In an optical encoder, eight beams leave a black plastic block through 1 mm bores, and this part trims them before they reach a turning disc whose face is 0.8 mm above the block. The bores stand in a line at 12 to 23.2 mm from the disc's axis, in steps of 1.6. The block's top is 11.8 x 14.6 mm, centred on that line at 17.6 mm from the axis, and has two locating pips of 1 mm diameter, 0.3 high, 2.2 mm to either side of the line and 5 mm beyond and short of its middle. The disc's windows are 0.8 mm wide radially, and at least 0.4 mm must stay free for the disc to run; the yearly need is 1,500.

A round 1 mm beam covers 4.8° at the innermost track. A slit 0.8 mm wide brings that down to 3.8°, so the windows there stay fully lit for about one degree more. Along the radius the slits are 1 mm long, 0.1 more at each end than the disc's windows, so there the disc sets the edge.

I cut the mask by laser from 0.3 mm stainless foil and blacken it. That thickness leaves 0.5 mm to the disc and matches the pips, which don't stand above it. Between slits 0.6 mm of metal remains.

The outline, 7.6 x 14 mm, stays inside the block's top. Two 1.1 mm holes drop over the pips, and adhesive holds the foil down. The pattern is the same after half a turn, so either way round works. Turned over, it doesn't fit the pips.

CAD program (OpenSCAD, mm):

```openscad
// Slit mask.

$fn = 96;

tracks = ["D1", "D2", "D4", "D8", "D10", "D20", "PARITY", "STROBE"];  // from the inside outward
track_r = [for (i = [0 : len(tracks) - 1]) 12 + 1.6 * i];
head_y = (track_r[0] + track_r[len(tracks) - 1]) / 2;
foil_t = 0.3;
pips = [for (side = [-1, 1]) [side * 2.2, head_y + side * 5]];
mask_w = 7.6;
mask_l = 14;
mask_r = 0.5;
mask_hole = 1.1;
slit_w = 0.8;
slit_l = 1;

module mask() {
    linear_extrude(foil_t)
        difference() {
            translate([0, head_y])
                offset(r = mask_r)
                    square([mask_w - 2 * mask_r, mask_l - 2 * mask_r], center = true);
            for (r = track_r)
                translate([0, r])
                    square([slit_w, slit_l], center = true);
            for (p = pips)
                translate(p)
                    circle(d = mask_hole);
        }
}

mask();
```
